A warehouse robot needs treads for its two drive wheels.

1. The aluminium rim is 168 mm in diameter and 44 mm wide. Up to 3 mm may be cut into it to hold the tread.
2. The finished wheel must measure 180 mm, which sets the robot's height.
3. Each wheel carries 1.4 kN, and up to 2.2 kN in a stop, runs at 2 m/s and passes up to 90 N m in either direction.
4. The robot also spins on the spot, which scrubs the tread sideways on dusty concrete.
5. 3,000 are needed a year.

Scrubbing under load asks for a tough, wear-resistant tread, so I take thermoplastic polyurethane. It is injected straight over the hub, which forms the tyre and fastens it in one step.

The diameters leave 6 mm of tread. I don't want to rely on the bond alone. A groove 12 mm wide and 3 mm deep round the middle of the rim fills with material and keeps the tyre from walking off sideways. Twelve shallow flutes across the rim, 2.5 mm deep, carry the torque. At the rim's radius 90 N m is 1.07 kN, or 89 N a flute. On a flank 2.5 deep and 32 long that is about 1.1 MPa.

The tread uses the full 44 mm width, and its outer edges are rounded R3.

CAD program (OpenSCAD, mm):

```openscad
// Tyre.

$fn = 240;
eps = 0.01;

WHEEL_D = 180;
WHEEL_W = 44;
TYRE_T = 6;
// the tyre is locked in the rim: depth; width of the groove; count and diameter of the flutes
TYRE_KEY = 2.5;
TYRE_GROOVE = 12;
TYRE_FLUTES = [12, 16];
TYRE_FILLET = 3;

HUB_R = WHEEL_D / 2 - TYRE_T;

module ring(bore, outer, height) {
    linear_extrude(height)
        difference() {
            circle(d = outer);
            circle(d = bore);
        }
}

module hub_flutes() {
    for (k = [0 : TYRE_FLUTES[0] - 1])
        rotate(15 + 360 * k / TYRE_FLUTES[0])
            translate([HUB_R - TYRE_KEY + TYRE_FLUTES[1] / 2, 0])
                circle(d = TYRE_FLUTES[1], $fn = 96);
}

// A groove keeps the tyre from walking off, and flutes carry its torque.
module keyed_rim() {
    difference() {
        linear_extrude(WHEEL_W + 2 * eps, center = true)
            difference() {
                circle(HUB_R);
                hub_flutes();
            }
        translate([0, 0, -TYRE_GROOVE / 2])
            ring(2 * (HUB_R - TYRE_KEY) - 1, WHEEL_D, TYRE_GROOVE);
    }
}

module tyre_profile() {
    hull() {
        translate([0, -WHEEL_W / 2])
            square([WHEEL_D / 2 - TYRE_FILLET, WHEEL_W]);
        for (side = [-1, 1])
            translate([WHEEL_D / 2 - TYRE_FILLET, side * (WHEEL_W / 2 - TYRE_FILLET)])
                circle(TYRE_FILLET, $fn = 48);
    }
}

difference() {
    rotate_extrude()
        tyre_profile();
    keyed_rim();
}
```
